A drone's bird-scaring loudspeaker needs a body that holds its driver and amplifier board. Datum: the centre of the underside of the horn's flange; z up, front toward −y; mm.

- The horn's flange is 58 × 58 × 3. Four long M3 screws at (±21, ±21) run from a lid above through board, housing and flange.
- Driver: 40 in diameter, 16 high, its front at z = 4.35 on a foam ring that it must keep squeezed. Only the outer 3 mm of its back may be touched; the magnet needs air.
- Board: 50 × 50, its underside at z = 26. Two speaker wires rise to it at (0, −23).
- A bracket on the front face, y = −29, takes two M3 screws at x = ±36, z = 18. It carries the whole unit, 0.25 kg, at three times its weight: 7.4 N.
- Outdoors; 120 a year.

Two rooms, one above the other, with holes from four sides would need a complicated mould, so I print the housing from PA12 powder and paint it.

The box is 58 mm square like the flange, with 2.4 mm walls, from z = 3 to 26. A deck 2 mm thick divides it. Its underside at z = 20.35 meets the driver's back, so the four long screws press the driver onto its foam. A 34 mm opening leaves the magnet free and bears only on the outer 3 mm. Four ribs centre the driver with 0.2 mm all round.

Three slots, 32 × 3 mm, in the rear wall let warm air out from round the driver. The driver itself closes the deck's opening, so the air behind its magnet leaves above: past the board's edges, then through the lid's 28 mm wide notch for the board's plugs, at the rear, and the 0.5 mm gap between lid and housing. Solid corners guide the long screws, and posts above the deck carry the board. A 6 mm hole passes the speaker wires.

The bracket's screws lie outside the box, so tapered wings reach to x = ±42 and hold a brass insert each.

The model, in build123d:

```python
"""Horn housing."""

from build123d import *

M3_FREE = 3.6
INSERT_D = 4
INSERT_HOLE = 5.5  # its depth
HORN_Z = 168
HORN_BOX = 58
HORN_WALL = 2.4
HORN_SCREW = 21
FLARE_FLANGE = 3
DRIVER_D = 40
DRIVER_H = 16
DRIVER_RIM = 3
GASKET_FITTED = 1.35
HORN_VENT, HORN_VENT_ZS = (32, 3), (7, 12, 17)  # in the rear wall
HOUSING_TOP = 194
WING_X, WING_Z, WING_L = 42, 174, 40
BRACKET_SCREW = (36, 186)
SOUND_Z = 194
DOWN = (Align.CENTER, Align.CENTER, Align.MAX)
SIDES = (-1, 1)


def both(points):
    """Each point on the right and on the left."""
    return [(s * p[0], *p[1:]) for p in points for s in SIDES]


HORN_HOLES = both([(HORN_SCREW, s * HORN_SCREW) for s in SIDES])
DRIVER_Z = FLARE_FLANGE + GASKET_FITTED
HORN_DECK_Z = DRIVER_Z + DRIVER_H
SPEAKER_LEAD_HOLE = (0, -23, 4)


def horn_plan(z):
    """The square box with its two wings, which housing and lid share."""
    half = HORN_BOX / 2
    with BuildSketch(Plane.XY.offset(z)) as plan:
        RectangleRounded(HORN_BOX, HORN_BOX, 3)
        Polygon((-WING_X, -half), (WING_X, -half), (half - 1, WING_L - half), (1 - half, WING_L - half), align=None)
    return plan.sketch


top, half, inside = HOUSING_TOP - HORN_Z, HORN_BOX / 2, HORN_BOX - 2 * HORN_WALL
with BuildPart() as housing:
    with BuildSketch(Plane.XY.offset(FLARE_FLANGE)):
        RectangleRounded(HORN_BOX, HORN_BOX, 3)
    extrude(amount=top - FLARE_FLANGE)
    extrude(horn_plan(WING_Z - HORN_Z), HOUSING_TOP - WING_Z)
    with BuildSketch(Plane.XY.offset(HORN_DECK_Z)):  # the driver's room
        RectangleRounded(inside, inside, 2)
        with Locations(*both([(half - 6, s * (half - 6)) for s in SIDES])):
            RectangleRounded(12, 12, 3, mode=Mode.SUBTRACT)
    extrude(amount=-HORN_DECK_Z, mode=Mode.SUBTRACT)
    with BuildSketch(Plane.XY.offset(HORN_DECK_Z)):  # four ribs centre the driver
        with PolarLocations(DRIVER_D / 2 + 0.2, 4, 45):
            Rectangle(7, 3, align=(Align.MIN, Align.CENTER))
    extrude(amount=FLARE_FLANGE - HORN_DECK_Z)
    with BuildSketch(Plane.XY.offset(HORN_DECK_Z + 2)):  # the board's room
        RectangleRounded(inside, inside, 2)
    extrude(amount=top, mode=Mode.SUBTRACT)
    Hole(DRIVER_D / 2 - DRIVER_RIM)  # the deck holds the driver by its rim and leaves its back in the air
    with BuildSketch(Plane.XZ.offset(-half)):
        with Locations(*[(0, z) for z in HORN_VENT_ZS]):
            SlotOverall(*HORN_VENT)
    extrude(amount=HORN_WALL, mode=Mode.SUBTRACT)
    with Locations(*[(*p, SOUND_Z - HORN_Z) for p in HORN_HOLES]):
        Cylinder(3.5, SOUND_Z - HORN_Z - HORN_DECK_Z, align=DOWN)
        Hole(M3_FREE / 2)
    with Locations(SPEAKER_LEAD_HOLE[:2]):
        Hole(SPEAKER_LEAD_HOLE[2] / 2 + 1)
    with Locations(*[Location((s * BRACKET_SCREW[0], -half, BRACKET_SCREW[1] - HORN_Z), (90, 0, 0)) for s in SIDES]):
        Hole(INSERT_D / 2, INSERT_HOLE + 1)

result = housing.part
```
